This lever locks the short tools in a pocket tool's handle. Datum: its pin axis, x toward the tail, y into the handle.

It rocks on a 2 x 10 mm slotted pin between walls 8 mm apart and 1 mm thick. Ahead of x -3.5 the walls' outer edges lie at y -1.3. The tools turn about (11.5, 5.2). Their round bases, radius 5.45 mm, have notches 2 mm wide and 4.2 mm from that axis at the floor, with the front flank leaning 8°. The walls have the same notches, 0.06 mm wider on each side.

The lever engages both to 4.4 mm from the tool axis. It clears the bases when a thumb presses its front end in, and stops at 7°. A spring pushes it outward with 10 N at x -16.6. One tool can load it with 570 N along x. The channel is open behind x -27. Sweat and grit; 1,000,000 a year.

A cross bar, a thumb pad, a boss and stops in one small piece call for metal injection moulding. The steel is 420 stainless at 48 HRC, because the bar wears in the notches.

The bar is 2 mm wide with the notch's 8° flank, so it wedges there; the 0.06 mm in the walls leaves the tool a little play. It is 15 mm long and passes right through both walls, which take the load. Beside a wall its section is 2 x 3.5 mm: 570 / 7 = 81 MPa, even if one end carries everything.

The bases are clear at 5.4° of swing. At 7°, two ears land on the walls' edges and end the stroke. The body is 7.6 mm wide, 0.2 mm clear on each side, and 1.5 mm thick. The pad has five grooves, 0.3 mm deep; pressed at x -13 it starts to move at 10 x 16.6 / 13 = 13 N plus friction. The pin hole is drilled after moulding, for a true press fit.

CAD program (CadQuery, mm):

```python
"""Lock lever."""

from math import radians, tan
import cadquery as cq

SHEET = 1
CHANNEL = 8
TAIL = 87
FLOOR = -6.5
WALL_Z = CHANNEL / 2 + SHEET
LEVER_PIN, LEVER_PIN_D, LEVER_BOSS_R = (75.5, -5.2), 2, 1.7
LEVER_W, LEVER_FRONT, LEVER_OUT, LEVER_IN, LUG_SPAN = 7.6, -18.5, -2.7, -1.2, 15
BAR_W, BAR_DOWN, BAR_TAPER = 2, 4.4, 8  # one flank of the bar tapers; it wedges in a tool's notch BAR_DOWN from the tail pin
BAR_X, BAR_TOP = TAIL - LEVER_PIN[0], -LEVER_PIN[1] - BAR_DOWN
LIFT_MOST, EAR_X = 7, (-6.3, -4)
EAR = FLOOR - LEVER_PIN[1] + EAR_X[0] * tan(radians(LIFT_MOST))  # ears land on the walls and end the stroke


def plate(corners, thickness):
    """A plate from a list of corners (x, y, optional radius), centred on z = 0."""
    body = (
        cq.Workplane("XY", origin=(0, 0, -thickness / 2))
        .polyline([corner[:2] for corner in corners])
        .close()
        .extrude(thickness)
    )
    for x, y, *radius in corners:
        if radius:
            body = body.edges(cq.selectors.NearestToPointSelector((x, y, 0))).fillet(radius[0])
    return body


boss, bar = LEVER_BOSS_R, (BAR_X - BAR_W / 2, BAR_X + BAR_W / 2)
side = cq.Workplane("XY", origin=(0, 0, -LEVER_W / 2))

lever = plate(
    [(LEVER_FRONT, LEVER_OUT, 0.6), (bar[0], LEVER_OUT), (bar[0], LEVER_IN), (boss, LEVER_IN, 0.3), (boss, 0), (-boss, 0), (-boss, LEVER_IN, 0.3),
     (-15, LEVER_IN, 0.5), (-16.5, 0.1, 1), (LEVER_FRONT, LEVER_IN)],
    LEVER_W,
)
lever = lever.union(side.moveTo(boss, 0).threePointArc((0, boss), (-boss, 0)).close().extrude(LEVER_W))
lever = lever.cut(side.circle(LEVER_PIN_D / 2).extrude(LEVER_W))

# grooves of the thumb pad
grooves = side.center(-13, LEVER_OUT - 0.5).rarray(1.7, 1, 5, 1).circle(0.8).extrude(LEVER_W)
lever = lever.cut(grooves)

# the bar
knee = BAR_TOP - 1
lever = lever.union(plate(
    [(bar[0], LEVER_OUT), (bar[1], LEVER_OUT, 0.6), (bar[1], BAR_TOP),
     (bar[0] + (BAR_TOP - knee) * tan(radians(BAR_TAPER)), BAR_TOP), (bar[0], knee)],
    LUG_SPAN,
))

# the ears
lever = lever.union(plate(
    [(EAR_X[0], LEVER_OUT), (EAR_X[1], LEVER_OUT), (EAR_X[1], EAR), (EAR_X[0], EAR)],
    2 * WALL_Z,
))

result = lever
```
